A three-stage truck mast needs the upright of its middle frame, one a side, 300 a year, for work at -25 °C. Heights are from its foot, which stands 10 mm above a steel sole. It carries two bought rollers with 50 mm stubs at 80 and 650 mm, which run in the outer rail. Inside it run the inner frame's rollers, 149.6 mm in diameter and 30 mm wide, with centres from 80 to 3,445 mm. A stop on two M10 screws, 60 mm apart at 3,545 mm, must keep them in; the screws reach 10 mm into the rail. The load bends each rail with 6 kNm, and an inner roller presses with 10 kN. Between the outer and the inner rail there are 58 mm across. The truck's height allows 3,600 mm.

It must be a runway and a beam at once, over more than 3 m, so I saw it from rolled channel: 180 x 50 x 15 mm in S355J2, 3,567 mm long. J2 is impact-tested at -20 °C, which is enough for -25 °C with a 15 mm wall and the low stresses below. At 50 mm wide it keeps 4 mm from each neighbour.

The inside height is 150 mm, which leaves a roller 0.4 mm of play. Bending gives 6 kNm / 161 cm³ = 37 MPa. A roller's 10 kN acts 18 mm from the web; spread over 70 mm of flange, that is about 69 MPa at the root.

The 50 mm holes for the roller stubs lie on the web's centre line, where bending is nil, so they cost hardly any strength. Both sit near the foot because that end stays inside the outer rail at full lift.

The stop's two M10 threads go through the 15 mm web, 22 mm below the top. The stop can then be unscrewed and replaced.

The part in CadQuery (millimetres):

```python
"""Middle rail. Its z counts from the ground, 335 mm below the rail's foot."""

import cadquery as cq

STAGE_LIFT = 2750
RAIL_DEPTH = 180
RAIL_WIDTH = 50
RAIL_WALL = 15
STUB_D = 50
SOLE_Z = 285
SOLE_T = 40
SOLE_TOP = SOLE_Z + SOLE_T
MIDDLE_TOP = 3902
MAST_SEAT_T = 10
RAIL_FOOT = SOLE_TOP + MAST_SEAT_T
MIDDLE_ROLLERS = (415, 985)
INNER_ROLLERS = (415, 1030)
RAIL_STOP_BOLTS = ((-30, 0), (30, 0))


def whole(half):
    """The outline that one half (y, z) belongs to."""
    return [*half, *((-y, z) for y, z in reversed(half))]


def channel(plane, depth=RAIL_DEPTH, width=RAIL_WIDTH, wall=RAIL_WALL):
    """A rolled section, its back on the sketch's x axis and its flanges toward +y."""
    a, b = depth / 2, depth / 2 - wall
    return plane.polyline(whole(((a, 0), (a, width), (b, width), (b, wall)))).close()


STAGE_STOP = INNER_ROLLERS[1] + STAGE_LIFT + 100  # 10 above the roller at full lift
foot = RAIL_FOOT
top = MIDDLE_TOP
rollers = MIDDLE_ROLLERS
stop = STAGE_STOP

result = (
    channel(cq.Workplane("XY", origin=(0, 0, foot)))
    .extrude(top - foot)
    .copyWorkplane(cq.Workplane("XZ"))
    .pushPoints([(0, z) for z in rollers])
    .circle(STUB_D / 2)
    .cutBlind(-RAIL_WALL)
    .copyWorkplane(cq.Workplane("XZ"))
    .pushPoints([(x, stop + z) for x, z in RAIL_STOP_BOLTS])
    .circle(10 / 2)
    .cutBlind(-RAIL_WALL)
)
```
